- Job: hold the forearm-roll and wrist-pitch servos of a desktop arm.
- Datum: roll axis, at the roll servo's front face; forward is toward the hand.
- Servos: 45 x 24 x 30 mm, with eight M2 side holes each. The roll servo faces back. The pitch axis crosses the roll axis 67.5 mm forward; that servo's long end points back, and its front and back, 15 mm either side, stay open for horn and idler.
- Bearing: 25 x 32 x 4 mm, from 2.1 to 6.1 mm behind the datum, its outer ring held by a keeper with four tapping screws on a 37 mm circle.
- Stops: roll 90° each way, in a 210° groove of the forearm (radius 16 to 20.9 mm, ending 11.3 mm behind the datum, its middle on the side of the pitch servo's back); pitch at 114° either side of forward, for a lug 12.5 to 17 mm from that axis, on the same side, 15.5 to 18.5 mm from the roll axis. The arms that carry the hand swing past the pitch servo from 18.5 mm out on either side.
- Load: 20 N sideways, 163 mm forward.
- Yearly: 300.

Two servos at right angles suggest two brackets, but a joint between them would add weight and play. One sintered piece does both. Its 2.5 mm side walls run from the roll servo on to the pitch servo and take all sixteen side screws. Between the walls, the pitch servo's front and back stay open.

At the rear, a 44 mm disc holds the bearing. Its seat is 3.9 mm deep for a 4 mm ring, so the keeper clamps the ring. The push gives 20 x 0.168 = 3.4 N m here. The seat is sintered small and bored to size, because powder surfaces are too rough and uncertain for a bearing.

A 30° lug, 5 mm high, runs in the forearm's groove: 210° less 30° leaves 90° each way. Beside the pitch servo's back, the wall edges are cut to form the pitch stops. Windows give access to the lead sockets, and two bridges take cable ties.

The model, in CadQuery:

```python
"""Wrist block. A disc and a sleeve for the roll servo (J4), whose sides run on to hold the pitch servo (J5)."""

import math
import cadquery as cq

WRIST = 67.5
J5_UP = 122
J5_DOWN = 82
WALL = 2.5
LEAD_IN = 0.5
FIT, SERVO_FIT = 0.1, 0.2  # play on each side of a tube or pilot, and of a servo in its pocket
CLEAR = {2: 2.4, 3: 3.4, 4: 4.5}
TAPPING_PILOT = 1.7
BRIDGE_L, BRIDGE_W, BRIDGE_H = 6, 4, 2.8  # bridge for a cable tie
SERVO_NOSE, SERVO_TAIL, SERVO_WIDTH, SERVO_DEPTH = 10, 35, 24, 30
SERVO_SIDE_X, SERVO_SIDE_Z = (2, 26), (-9.5, -20.5)
SOCKET_X, SOCKET_IN, NOTCH_W, NOTCH_H = 12, 4, 11, 6.5
POCKET_W = SERVO_WIDTH / 2 + SERVO_FIT
HOLDER_W = POCKET_W + WALL
EDGE = 0.3
DISC_D = 44
DISC_SPLIT = -6
ROLL_BEARING = (25, 32, 4)  # 6705
ROLL_BEARING_Z = DISC_SPLIT - FIT  # the outer ring stands proud of its seat, so that the keeper clamps it
KEEPER_RADII = (15, 20.5)
KEEPER_PCD = 37
ROLL_STOP, STOP_HALF = (16.5, 20.5, 5), 15  # radii and height of the J4 stop lug, and half its angle
PITCH_HALF = 12
WRIST_SIDE = [(-15, -3), (14, -3), (17, 0), (37, 0), (37, 25), (18, 37), (18, 65), (8.6, 69.5), (-9, 69.5), (-15, 58)]
WRIST_WINDOW = (3, 27)  # shows the nose of the J4 servo
YOKE_IN = 18.5
ON = (True, True, False)


def polar(radius, angle):
    return radius * math.cos(math.radians(angle)), radius * math.sin(math.radians(angle))


def block(xs, ys, zs):
    middle = (sum(xs) / 2, sum(ys) / 2, sum(zs) / 2)
    return cq.Workplane("XY", origin=middle).box(xs[1] - xs[0], ys[1] - ys[0], zs[1] - zs[0])


def lead_in(z, length, width):
    """The chamfer round the mouth of a rectangular pocket."""
    return (
        cq.Workplane("XY", origin=(0, 0, z - LEAD_IN))
        .rect(length, width)
        .workplane(offset=LEAD_IN)
        .rect(length + 2 * LEAD_IN, width + 2 * LEAD_IN)
        .loft(ruled=True)
    )


def tie_bridge(place, stem=1, width=BRIDGE_W):
    """The lead lies along x on top of it, and the tie passes under it."""
    passage = cq.Workplane(place).box(BRIDGE_L / 2, width, BRIDGE_H / 2, centered=ON)
    return (
        cq.Workplane(place)
        .workplane(offset=-stem)
        .box(BRIDGE_L, width, BRIDGE_H + stem, centered=ON)
        .cut(passage)
    )


def turned(points):
    """An outline of (radius, z) turned about z."""
    return cq.Workplane("XZ").polyline(points).close().revolve(360, (0, 0, 0), (0, 1, 0))


ROLL_BRIDGE = cq.Plane(origin=(-HOLDER_W, SOCKET_X, 15), xDir=(0, 0, 1), normal=(-1, 0, 0))
PITCH_BRIDGE = cq.Plane(origin=(-HOLDER_W, 13.5, 40), xDir=(0, 1, -1), normal=(-1, 0, 0))

rim, half = DISC_D / 2, SERVO_DEPTH / 2
ends, step = (-SERVO_NOSE - SERVO_FIT, SERVO_TAIL + SERVO_FIT), WRIST - SERVO_TAIL - SERVO_FIT
rise, reach = polar(2 * HOLDER_W, (J5_UP + J5_DOWN) / 2 + PITCH_HALF)

wrist = (
    cq.Workplane("YZ")
    .polyline(WRIST_SIDE)
    .close()
    .extrude(HOLDER_W, both=True)
    .edges("|X")
    .fillet(1.5)
    .faces("|X")
    .edges()
    .chamfer(0.8)
)
wrist = wrist.union(
    turned([(0, DISC_SPLIT), (rim - EDGE, DISC_SPLIT), (rim, DISC_SPLIT + EDGE), (rim, -1), (rim - 1, 0), (0, 0)])
)

# Pockets of the two servos
wrist = (
    wrist.cut(block((-POCKET_W, POCKET_W), ends, (-SERVO_FIT, 2 * WRIST)))
    .cut(block((-POCKET_W, POCKET_W), (-half, half), (step, 2 * WRIST)))
    .cut(block((1 - POCKET_W, POCKET_W - 1), (-half, 0), WRIST_WINDOW))
    .cut(lead_in(max(z for _, z in WRIST_SIDE), 2 * POCKET_W, DISC_D))
    .cut(lead_in(step, 2 * (POCKET_W - LEAD_IN), -2 * ends[0]))
)

# Seat of the roll bearing, and the screws of its keeper
seat_r, seat_top = ROLL_BEARING[1] / 2, ROLL_BEARING_Z + ROLL_BEARING[2]
wrist = wrist.cut(
    turned(
        [
            (0, DISC_SPLIT),
            (seat_r + EDGE, DISC_SPLIT),
            (seat_r, DISC_SPLIT + EDGE),
            (seat_r, seat_top),
            (KEEPER_RADII[0], seat_top),
            (KEEPER_RADII[0], 0),
            (0, 0),
        ]
    )
)
keeper_screws = (
    cq.Workplane("XY", origin=(0, 0, DISC_SPLIT))
    .polarArray(KEEPER_PCD / 2, 45, 360, 4)
    .circle(TAPPING_PILOT / 2)
    .extrude(-DISC_SPLIT)
)
wrist = wrist.cut(keeper_screws)

# The stop lug of J4, and the two faces that stop J5
inner, outer, height = ROLL_STOP
lug = (
    cq.Workplane("XY", origin=(0, 0, DISC_SPLIT - height))
    .moveTo(*polar(inner, 90 - STOP_HALF))
    .lineTo(*polar(outer, 90 - STOP_HALF))
    .threePointArc((0, outer), polar(outer, 90 + STOP_HALF))
    .lineTo(*polar(inner, 90 + STOP_HALF))
    .threePointArc((0, inner), polar(inner, 90 - STOP_HALF))
    .close()
    .extrude(height)
)
pitch_stop = (
    cq.Workplane("XZ", origin=(0, half, 0))
    .polyline([(0, WRIST), (reach, WRIST + rise), (0, 2 * WRIST), (-reach, WRIST + rise)])
    .close()
    .extrude(half - YOKE_IN)
)
wrist = wrist.union(lug).cut(pitch_stop)

# windows of the sockets
socket_depth = SERVO_DEPTH - SOCKET_IN
wrist = wrist.cut(
    cq.Workplane("XY", origin=(0, SOCKET_X, socket_depth)).box(2 * HOLDER_W, NOTCH_W, NOTCH_H - 1)
).cut(
    cq.Workplane("XY", origin=(0, socket_depth - half, WRIST - SOCKET_X)).box(2 * HOLDER_W, NOTCH_H - 1, NOTCH_W)
)

# The M2 holes in both sides of each servo
roll_screws = [(x, -z) for x in SERVO_SIDE_X for z in SERVO_SIDE_Z]
pitch_screws = [(-half - z, WRIST - x) for x in SERVO_SIDE_X for z in SERVO_SIDE_Z]
side_screws = (
    cq.Workplane("YZ")
    .pushPoints(roll_screws + pitch_screws)
    .circle(CLEAR[2] / 2)
    .extrude(HOLDER_W, both=True)
)
wrist = wrist.cut(side_screws)

wrist = wrist.union(tie_bridge(ROLL_BRIDGE)).union(tie_bridge(PITCH_BRIDGE))

result = wrist
```
